Cooling air for a server power supply, 7 l/s, comes in through this part, which closes the case's rear above the circuit board and keeps fingers out.

From the case's rear lower near corner (x forward, y across, z up, mm):
- Far wall, inner face y 72.7: two M3 countersunk screws come through it at x 6, z 18 and z 32.
- Near wall, inner face y 0.8: a 2 mm hole at x 4, z 25, for locating; no screw there.
- Roof, underside z 39.2; a ledge hangs below it from y 65.5 on, down to z 38.4.
- Board screws at x 5.5 have heads up to z 11.7. Between y 3.5 and 69, taller parts begin at x 10.5.

The fan can spare about 100 Pa here. It must conduct to the case. 50,000 a year; we can't weld.

Air sets the face: it has 11 × 4 openings of 4.4 × 4.5 mm, about 850 mm² open. At 7 l/s the air passes at some 8 m/s, a dynamic pressure of about 40 Pa; the full loss is to be tested. No finger passes, and the webs of 0.9 to 1.0 mm are wider than the 0.8 mm sheet is thick, which a punch needs.

The sheet is galvanised steel from a progressive die, so it earths itself against the walls. Side flanges reach 10 mm forward. The far one has two drawn, tapped collars, since plain 0.8 mm sheet would hold only 1.6 turns of M3. The near one has a half-sheared peg, 1.4 mm across and 0.4 high, which drops into the wall's hole and saves a screw.

Flanges 4 mm deep along top and bottom stiffen the perforated face. The lower one starts at z 12, just over the screw heads. The upper one stops at y 64.5, short of the ledge.

CAD program (FreeCAD, mm):

```python
"""Rear grille."""

import FreeCAD as App
import Part
from FreeCAD import Vector

WIDTH = 73.5
HEIGHT = 40
T, R = 0.8, 0.8  # sheet and inside radius
BEND = R + T  # from a sheet's outside to the end of its bend
RELIEF = BEND + T / 2  # how far a relief reaches
PEG = (4, 25)
PEG_D = 1.4
GRILLE_SCREWS = [(6, 18), (6, 32)]
M3 = 3
COLLAR = 1
GRILLE_Z, GRILLE_Y, GRILLE_FLANGE, GRILLE_RIB = 12, (4, 64.5), 10, 4
VENT, VENT_PITCH, VENTS = (4.4, 4.5), (5.4, 5.4), (11, 4)

X, Y, Z = Vector(1, 0, 0), Vector(0, 1, 0), Vector(0, 0, 1)


def edges_along(shape, axis):
    """Straight edges of the shape that run along the axis."""
    return [e for e in shape.Edges if abs(e.tangentAt(e.FirstParameter).dot(axis)) > 0.99]


def block(x, y, z, along, radius):
    """Block between the given limits, its two edges at low X that run along the axis rounded."""
    box = Part.makeBox(x[1] - x[0], y[1] - y[0], z[1] - z[0], Vector(x[0], y[0], z[0]))
    edges = [e for e in edges_along(box, along) if abs(e.CenterOfMass.x - x[0]) < 1e-4]
    return box.makeFillet(radius, edges)


low, high = GRILLE_Z, HEIGHT - T

# sheet with a flange at each side
span = (low + RELIEF, high - RELIEF)
flanges = block((0, GRILLE_FLANGE), (T, WIDTH - T), span, Z, BEND).cut(
    block((T, GRILLE_FLANGE), (2 * T, WIDTH - 2 * T), span, Z, R)
)

# sheet with a rib at the bottom and top
ribs = block((0, GRILLE_RIB), GRILLE_Y, (low, high), Y, BEND).cut(
    block((T, GRILLE_RIB), GRILLE_Y, (low + T, high - T), Y, R)
)

vent = Part.makeBox(T, *VENT, Vector(0, -VENT[0] / 2, -VENT[1] / 2))
vent = vent.makeFillet(T, edges_along(vent, X))
vents = [
    vent.translated(
        Vector(
            0,
            sum(GRILLE_Y) / 2 + (i - (VENTS[0] - 1) / 2) * VENT_PITCH[0],
            (low + high) / 2 + (j - (VENTS[1] - 1) / 2) * VENT_PITCH[1],
        )
    )
    for i in range(VENTS[0])
    for j in range(VENTS[1])
]

grille = flanges.fuse(ribs).removeSplitter().cut(vents)

# half-sheared peg
peg = Part.makeCylinder(PEG_D / 2, T / 2, Vector(PEG[0], T, PEG[1]), -Y)
dent = Part.makeCylinder(PEG_D / 2, T / 2, Vector(PEG[0], 2 * T, PEG[1]), -Y)
grille = grille.fuse(peg).cut(dent)

# drawn collars, tapped M3, in the sheet under the one that the screws bear on
screws = [Vector(x, WIDTH - T, z) for x, z in GRILLE_SCREWS]
collars = [Part.makeCylinder((M3 + T) / 2, T + COLLAR, p, -Y) for p in screws]
taps = [Part.makeCylinder(M3 / 2, T + COLLAR, p, -Y) for p in screws]
grille = grille.fuse(collars).cut(taps)

result = grille.removeSplitter()
Part.show(result)
```
